The lower cover of a delivery robot is a 3 mm ABS shell in two halves, and along each side of each half a rib must tie it to the underside of the steel chassis plate, which makes 1200 ribs a year. From the plane where the halves meet, the rib may run to 172 mm, where a castor needs its room; an M4 screw comes up into the plate at 110 mm, 10.7 mm inside the shell's inner face, which bows outward with a radius of 1954 mm and leans by 2.4 degrees. A person's push of 75 N on the shell may land on one rib, indoors, with washing water about.

The rib is ABS, like the shell, so the two can be bonded and expand alike. It is routed from 8 mm sheet, which follows the bowed face without a mould. A laser would melt and char ABS of this thickness, and the fumes contain hydrogen cyanide.

It runs from 8 to 160 mm, clear of the joint between the halves and 12 mm short of the castor's room. Its glued edge is about 152 x 8 mm, and 75 N over 1216 mm² is 0.06 MPa, very little for a bond. The edge is cut square, so the shell's lean opens a wedge of 0.3 mm at the bottom, which adhesive fills.

The strip is just under 20 mm wide. That puts the 4.5 mm screw hole near its middle, with at least 6 mm of material on either side.

CAD program (build123d, mm):

```python
"""Shell side rib."""

import math
from build123d import *

BASE = (280, 305, 188, 212, 80)
WALL = 3
SHELL_ROWS = [(-1, 20, 0), (2, 92, 5), (9, 101, 5), (18.5, 236, 6), (25, 241, 5), (57, 284, 0)]
CHASSIS_Z = 74
RIB_T, SHELL_RIB_IN, SHELL_SCREW_IN, SHELL_SCREW_AT = 8, 24, 15, (120, 110)
SIDE_RIB_REACH = 160
CLEAR = {3: 3.4, 4: 4.5, 6: 6.6, 8: 9}
SIDES = (1, -1)


def both(points):
    return [(side * x, y) for side in SIDES for x, y in points]


def bow_centre(half, u, v, r):
    """Centre of a side's arc, on the axis through that side."""
    return ((half - r) ** 2 - u * u - v * v) / (2 * (half - r - u))


def side_x(plan, inset, y):
    a, b, cx, cy, r = plan
    centre = bow_centre(a, cx, cy, r)
    return centre + math.sqrt((a - inset - centre) ** 2 - y * y)


def end_y(plan, inset, x):
    a, b, cx, cy, r = plan
    return side_x((b, a, cy, cx, r), inset, x)


def plan_arcs(plan, inset, z=0):
    """The eight arcs of a plan, anticlockwise from the right side."""
    a, b, cx, cy, r = plan
    c = Vector(cx, cy)
    p = c + (c - Vector(bow_centre(a, cx, cy, r), 0)).normalized() * (r - inset)
    q = c + (c - Vector(0, bow_centre(b, cy, cx, r))).normalized() * (r - inset)
    m = c + (p + q - c * 2).normalized() * (r - inset)
    half = [(p.X, -p.Y), (a - inset, 0), (p.X, p.Y), (m.X, m.Y), (q.X, q.Y), (0, b - inset), (-q.X, q.Y), (-m.X, m.Y)]
    points = [Vector(side * x, side * y, z) for side in SIDES for x, y in half]
    return [Edge.make_three_point_arc(points[k], points[k + 1], points[(k + 2) % 16]) for k in range(0, 16, 2)]


def plan_face(plan, inset, z=0):
    return Face(Wire(plan_arcs(plan, inset, z)))


def inset_at(rows, z):
    (u0, z0, _), (u1, z1, _) = next(pair for pair in zip(rows, rows[1:]) if pair[1][1] >= z)
    return u0 + (u1 - u0) * (z - z0) / (z1 - z0)


SHELL_SCREWS = both([(SHELL_SCREW_AT[0], -end_y(BASE, SHELL_SCREW_IN, SHELL_SCREW_AT[0])), (side_x(BASE, SHELL_SCREW_IN, SHELL_SCREW_AT[1]), -SHELL_SCREW_AT[1])])
x0 = 0
x1 = BASE[0]
y0 = -SIDE_RIB_REACH
y1 = -RIB_T

with BuildPart() as rib:
    with BuildSketch():
        add(plan_face(BASE, inset_at(SHELL_ROWS, CHASSIS_Z) + WALL))
        add(plan_face(BASE, SHELL_RIB_IN), mode=Mode.SUBTRACT)
        with Locations((x0, y0)):
            Rectangle(x1 - x0, y1 - y0, align=Align.MIN, mode=Mode.INTERSECT)
        with Locations(SHELL_SCREWS):
            Circle(CLEAR[4] / 2, mode=Mode.SUBTRACT)
    extrude(amount=RIB_T / 2, both=True)

result = rib.part
```
